- Task: while a brake coil is potted, keep the liquid resin from running out through the notch where the coil's leads leave. It stays in place afterwards.
- Notch: 8 wide with parallel steel walls and a flat floor, 17 below the magnet's pole face.
- Resin level: 1 below the pole face. Nothing may stand above that face.
- Leads: three, 1.5 diameter, side by side at 2.4 pitch, centres 14.5 below the pole face.
- Heat: resin cure, then years in a class H coil.
- No load but the resin's own head.
- 1,500 a year.

The dam has to seal against steel and round three leads with no tool but a thumb, so it is soft: silicone, which also stands the coil's heat. A flat piece is enough, cut from 2 mm sheet by water jet, which needs no tool. A steel-rule die won't do: its tube punches for 1.5 holes at 2.4 pitch would have only 0.45 of wall each before they touched.

It is 8.4 wide in the 8 notch. The squeeze of 0.2 a side holds it and seals the walls. It is 16.5 high and stands on the notch's floor, so its top, before the squeeze, is 0.5 above the resin and 0.5 below the pole face. Silicone keeps its volume, so the squeeze can lift the top by up to 0.4. That leaves 0.1, no more than the cut may err, so once the resin has set, a blade drawn across the pole face takes off whatever stands above it.

The three holes are 1.5, the size of the leads, at their 2.4 pitch. Between them 0.9 of silicone is left, and 1.05 at the sides. The leads are threaded through before the dam is pushed into its notch.

The part in CadQuery (millimetres):

```python
"""Lead dam. y runs down into the notch, from the pole face."""

import cadquery as cq

COIL_DEPTH = 17
RESIN_T = 1
COIL_LEAD_D, COIL_LEAD_PITCH, COIL_LEAD_DEPTH = 1.5, 2.4, 14.5
DAM_T, DAM_SQUEEZE = 2, 0.4  # shuts the notch of the coil's leads while the resin is poured
LEAD_NOTCH_W = 8

dam = (
    cq.Workplane("XY", origin=(0, COIL_DEPTH, 0))
    .box(
        LEAD_NOTCH_W + DAM_SQUEEZE,
        COIL_DEPTH - RESIN_T / 2,
        DAM_T,
        centered=(True, False, False),
    )
    .translate((0, -(COIL_DEPTH - RESIN_T / 2), 0))
)
leads = (
    cq.Workplane("XY", origin=(0, COIL_LEAD_DEPTH, 0))
    .rarray(COIL_LEAD_PITCH, 1, 3, 1)
    .circle(COIL_LEAD_D / 2)
    .extrude(DAM_T)
)

result = dam.cut(leads)
```
